Under the tank of a spraying drone, something has to hold the strainer in place and carry the hose elbow. Users undo it by hand in the field to clean the strainer, often with wet fingers.

Measure from the end face of the tank's outlet, upward.
- The outlet has a male thread, 32 mm with 2 mm pitch, from 0 to 16 mm, and a 20 mm bore. Above the thread is a flange 37 mm across.
- The strainer's rubber rim, 29.6 mm across and 2.5 mm thick, lies against the end face and has to seal there.
- The elbow screws in from below on the same axis. Its M12 x 1 stem is 12 mm long and has its own O-ring. The elbow swivels on the stem, so the hose stays put while the nut is turned.

The liquid stands about 0.3 m above it and can be any crop spray or fertiliser. We need 500 a year.

Wet fingers need grip, so twelve ribs stand round the nut and bring it to 42 mm across. The wall inside them is about 3 mm.

Polypropylene resists crop chemicals. The nut is injection moulded on a plain core, and both threads are cut afterwards in one chucking. At 500 a year that costs less than a mould with a core that unscrews.

The strainer's rim lies on the nut's floor, in a plain seat 1.8 mm deep and 29.8 mm wide that keeps it central below the thread. Tightened, the rim goes from 2.5 to 2 mm and seals against the outlet's face. The nut's edge then stops 1 mm short of the flange, so the rubber takes the force and not the edge.

The floor is 4 mm thick. A boss 19 mm across continues below it, which gives the elbow's stem its full 12 mm of thread.

The part in CadQuery (millimetres):

```python
"""Outlet nut."""

import cadquery as cq

OUTLET_CORE = 29.8
SEAL_SEAT = 1.8
OUTLET_D = 32
NUT_H = 21
NUT_FLOOR = 4
NUT_RIBS = 12
ELBOW_THREAD = 12
NUT_BOSS_D = 19
ELBOW_SEAT = 12


def nut_moulding():
    """Z = 0 is the floor's inside, where the strainer's rim lies."""
    r, wall, rim = OUTLET_D / 2, 3, NUT_H - NUT_FLOOR
    nut = (
        cq.Workplane("XZ")
        .polyline([
            (0, -ELBOW_SEAT),
            (NUT_BOSS_D / 2 - 0.2, -ELBOW_SEAT),
            (NUT_BOSS_D / 2, -NUT_FLOOR),
            (r + wall, -NUT_FLOOR),
            (r + wall + 0.4, rim),
            (0, rim),
        ])
        .close()
        .revolve(360, (0, 0, 0), (0, 1, 0))
        .edges(cq.selectors.RadiusNthSelector(1)).fillet(1)
        .edges(cq.selectors.RadiusNthSelector(-2)).fillet(1.5)
    )
    rib = (
        cq.Workplane(cq.Plane(origin=(0, 0, rim), xDir=(1, 0, 0), normal=(0, 0, -1)))
        .polyline([(r + 1, -1.7), (r + wall + 2.2, -1.4), (r + wall + 2.2, 1.4), (r + 1, 1.7)])
        .close()
        .extrude(rim + 2, taper=1)
    )
    for k in range(NUT_RIBS):
        nut = nut.union(rib.rotate((0, 0, 0), (0, 0, 1), k * 360 / NUT_RIBS))
    return nut


result = (
    nut_moulding()
    .cut(cq.Workplane("XY").circle(OUTLET_CORE / 2).extrude(NUT_H))
    .cut(cq.Workplane("XY").workplane(offset=SEAL_SEAT).circle(OUTLET_D / 2).extrude(NUT_H))
    .cut(cq.Workplane("XY").circle(ELBOW_THREAD / 2).extrude(-ELBOW_SEAT))
)
```
